At each end of a transformer's yoke, two threaded rods tie the front clamp to the rear one. This part lies inside the clamp's channel, under the rods' outer nuts, and stiffens the web there. It serves the right-hand end of each clamp, seen from outside.

Datum: the web's mid-height, halfway between the rods.
- Rods: M12, one 8 mm left and 24 up, the other 8 mm right and 24 down. Washers are 24 mm across.
- Channel: web 5.3 thick; 78.7 mm between the flanges at the web, with 8.5 mm root radii; 42.7 mm deep inside.
- Nuts: drawn up with 16 kN a rod, against inner nuts behind the web.
- Twist of the clamp: about 110 N m at this end, which pushes one rod and pulls the other with 2.3 kN.
- Dry indoor room.
- Four per transformer, 1200 a year.

The twist bends the web between the two rods. Halfway between them the moment is 2300 N x 24 mm = 55 N m. A strip of bare web 34 mm wide would see 55,000 / (34 x 5.3² / 6) = about 350 MPa. A plate 15 mm thick carries the same moment at 43 MPa, so mild steel S235 is enough. Under a washer the 16 kN makes 52 MPa (16,000 N / 309 mm²).

The outline is a leaning parallelogram, 34 mm wide and 76 mm high. Its sides run parallel to the line through the rods, so both 13.5 mm holes have the same 9 mm of steel beside them and both washers sit fully on the plate.

The height leaves over 1 mm to each flange. The back edges at top and bottom are bevelled by 6 mm; square edges would ride on the channel's root radii and hold the plate off the web.

It is laser-cut, then drilled and bevelled on a mill, and painted.

CAD program (CadQuery, mm):

```python
"""Rod plate. Its back, z = 0, lies on a clamp's web."""

import cadquery as cq

ROD_LEAN = 8
ROD_Z = 24
ROD_PLATE_W, ROD_PLATE_H, ROD_PLATE_T, ROD_PLATE_CORNER = 34, 76, 15, 5
ROD_PLATE_BEVEL = 6  # it clears the channel's root
CLEAR = {4: 4.5, 6: 6.6, 8: 9, 10: 11, 12: 13.5}  # ISO 273, medium
BOTH = (-1, 1)
ROD_PLATE_HOLES = [(-k * ROD_LEAN, k * ROD_Z) for k in BOTH]

w, h = ROD_PLATE_W / 2, ROD_PLATE_H / 2
lean = h * ROD_LEAN / ROD_Z
outline = [(lean - w, -h), (lean + w, -h), (w - lean, h), (-w - lean, h)]
bevels = (
    cq.Workplane("YZ")
    .pushPoints([(k * h, 0) for k in BOTH])
    .polygon(4, 2 * ROD_PLATE_BEVEL)
    .extrude(ROD_PLATE_W, both=True)
)

result = (
    cq.Workplane("XY")
    .polyline(outline)
    .close()
    .extrude(ROD_PLATE_T)
    .edges("|Z")
    .fillet(ROD_PLATE_CORNER)
    .cut(bevels)
    .faces(">Z")
    .workplane(origin=(0, 0, 0))
    .pushPoints(ROD_PLATE_HOLES)
    .hole(CLEAR[12])
)
```
